A swinging wheel arm needs a bearing that stays free however hard its screw is tightened. Please design the fixed bush it turns on; 24,000 a year, eight per robot.

Stack, from the outer face of the side plate outward: your bush's own support face, a PTFE washer (5.5 bore, 10 outside, 0.5 thick), the arm (2 mm thick, 5.5 mm bore), a second such washer, then a steel washer (4.3 bore, 9 outside, 0.8 thick) under the head of an M4 screw. Behind the 2 mm aluminium plate sits the lock nut. The plate has a reamed 5.00 mm hole for you.

The screw is tightened to 1.5 N m. The arm should keep about 0.2 mm of end play. It swings 28°, greased, and the wheel puts up to 31 N on it, 30 mm outboard of the plate. The outermost screw head, 4 mm high, must stay within 9.5 mm of the plate. Dusty, dry rooms.

The screw must clamp the bush and never the arm, so length is the key size. Collar 0.5, two washers 1.0, arm 2.0 and play 0.2 make 3.7 mm. The screw head then ends 8.5 mm from the plate. The length from the collar is held to 0.02 mm.

Clamping sets the material. 1.5 N m on M4 gives about 1.5 / (0.2 x 0.004) = 1.9 kN. After its chamfer the end face meets the steel washer on 5.1 mm², so it sees about 370 MPa. That is above the yield of 6061-T6 aluminium, but below the 400 MPa or so of cold-drawn free-cutting steel. The bush is turned from 10 mm bar in one set-up, which keeps journal, collar and spigot in line, and is nickel plated against rust.

The journal is 5.4 mm, for 0.1 mm of play in the arm, and the bore 4.1 mm. The 10 mm collar backs the whole washer. The spigot is 5.03 mm for a press fit and 1.8 mm long, so the nut bears on the plate and not on the spigot.

The part in build123d (millimetres):

```python
"""Pivot bush. Its spigot is pressed into the side plate, and the pivot screw clamps it with 1.5 N m. The arm turns on it, greased, between two PTFE washers."""

from build123d import *

SHEET = 2
PIVOT_HOLE, BUSH_BORE, COLLAR_D, COLLAR_T, BUSH_PLAY, PIVOT_PLAY = 5.5, 4.1, 10, 0.5, 0.1, 0.2
PIVOT_SEAT, BUSH_PRESS, BUSH_SPIGOT_L, BUSH_CHAMFER = 5, 0.03, 1.8, 0.2  # the bush's reamed seat in the side plate
THRUST_T = 0.5
BUSH_D, BUSH_L = PIVOT_HOLE - BUSH_PLAY, COLLAR_T + SHEET + 2 * THRUST_T + PIVOT_PLAY
UP, DOWN = (Align.CENTER, Align.CENTER, Align.MIN), (Align.CENTER, Align.CENTER, Align.MAX)

with BuildPart() as p:
    Cylinder(COLLAR_D / 2, COLLAR_T, align=UP)
    Cylinder(BUSH_D / 2, BUSH_L, align=UP)
    Cylinder((PIVOT_SEAT + BUSH_PRESS) / 2, BUSH_SPIGOT_L, align=DOWN)
    chamfer([p.edges().sort_by(Axis.Z)[k] for k in (0, -1)], BUSH_CHAMFER)
    Hole(BUSH_BORE / 2)

result = p.part
```
